A light folding arm leads a cable from a drone's body to a moving frame. Each of its pivots is made of two halves, and this part is one half, with the end of a tube.

Datum: pivot axis; z 0 is the plane where the halves meet; x points along the tube.

- Pivot screw: Ø5 shoulder, 18 mm long, through both halves, which must turn freely.
- Tube: Ø14, bore 12, parallel to x and centred on z 0.
- The other half lies beyond z 0. Its tube is also centred on z 0, in a socket of up to Ø21.
- The angle between the tubes closes to 46°.
- A 3.2 mm cable passes from one tube to the other, inside, without being pinched.
- Load: cable and arm only, under 5 N.
- Outdoors, in dust.
- Make 36 a year.

The cable sets the shape. The half is a hollow disc, Ø34 and 8.8 mm thick, open towards its partner, so the cable can curl round the pivot screw as the arm folds. A hub with 1.9 mm of wall keeps the cable off the screw. Two such halves fill 17.6 of the shoulder's 18 mm and stay free to turn.

The tube's socket is Ø21 and begins 18 mm from the pivot. On the pivot's centre line, two of them at 46° would overlap out to 10.5/tan 23° = 24.7 mm. The tube is therefore set 11 mm to the outside of the fold.

The tube is bonded 17 mm deep with 0.4 mm of play, and an 11 mm opening leads the cable from it into the disc.

This hollow form with 2 mm walls suits PA12 powder printing, and 5 N asks for nothing stronger.

The model, in build123d:

```python
"""Arm knuckle. Half a pivot of the arm, with the tube's socket beside the pin."""

from build123d import *

GLUE = 0.4
KNUCKLE_R, KNUCKLE_T, KNUCKLE_GAP, KNUCKLE_OFFSET, KNUCKLE_SEAT, KNUCKLE_END = 17, 8.9, 0.1, 11, 24, 41
ARM_TUBE = 14
ARM_SOCKET = 21
ARM_PIN = 5
X = Vector(1, 0, 0)
Z = Vector(0, 0, 1)
CUT = Mode.SUBTRACT


def both(size, middle=0):
    return middle - size / 2, middle + size / 2


def seat(at, out, along=None):
    """The place whose z points along out."""
    return Plane(origin=at, x_dir=along, z_dir=out).location


def block(x, y, z, mode=Mode.ADD):
    with Locations((min(x), min(y), min(z))):
        Box(*(abs(b - a) for a, b in (x, y, z)), align=Align.MIN, mode=mode)


def bosses(d, length, way, *starts, mode=Mode.ADD):
    with Locations(*[seat(at, way) for at in starts]):
        Cylinder(d / 2, length, align=(Align.CENTER, Align.CENTER, Align.MIN), mode=mode)


def holes(d, depth, way, *starts):
    bosses(d, depth, way, *starts, mode=CUT)


def sockets(d, depth, way, *starts, lead=0.5):
    """Holes with a lead-in."""
    holes(d, depth, way, *starts)
    with Locations(*[seat(at, way) for at in starts]):
        Cone(d / 2 + lead, d / 2, lead, align=(Align.CENTER, Align.CENTER, Align.MIN), mode=CUT)


def turned(points, mode=Mode.ADD):
    """A section (radius, z) revolved about z."""
    with BuildSketch(Plane.XZ) as section:
        Polygon(*points, align=None)
    revolve(section.sketch, Axis.Z, mode=mode)


def handed(hand):
    if hand < 0:
        mirror(about=Plane.XZ, mode=Mode.REPLACE)


def half_knuckle(place, channel):
    """Hollows a disc of the cable arm, with a channel for the cable, given as its spans along x and y."""
    with BuildPart() as room:
        turned([(4.5, -1), (KNUCKLE_R - 2, -1), (KNUCKLE_R - 2, KNUCKLE_T - 2), (4.5, KNUCKLE_T - 2)])
        block(*channel, (-1, KNUCKLE_T - 2))
        bosses(ARM_PIN + 0.2, 30, Z, (0, 0, -15))
    add(place * room.part, mode=CUT)


hand = 1

e = KNUCKLE_OFFSET
with BuildPart() as knuckle:
    bosses(2 * KNUCKLE_R, KNUCKLE_T - KNUCKLE_GAP, Z, (0, 0, KNUCKLE_GAP))
    with BuildSketch(Plane.XY.offset(KNUCKLE_GAP)):
        with Locations((KNUCKLE_SEAT / 2, -e)):
            SlotCenterToCenter(KNUCKLE_SEAT - 8, ARM_SOCKET - 1)
    extrude(amount=KNUCKLE_T - KNUCKLE_GAP)
    bosses(ARM_SOCKET, KNUCKLE_END - KNUCKLE_R - 1, -X, (KNUCKLE_END, -e, 0))
    half_knuckle(Location(), ((6, KNUCKLE_SEAT), both(10, -e)))
    holes(ARM_TUBE - 3, KNUCKLE_SEAT - KNUCKLE_R, -X, (KNUCKLE_SEAT, -e, 0))
    sockets(ARM_TUBE + GLUE, KNUCKLE_END - KNUCKLE_SEAT, -X, (KNUCKLE_END, -e, 0))
    handed(hand)

result = knuckle.part
```
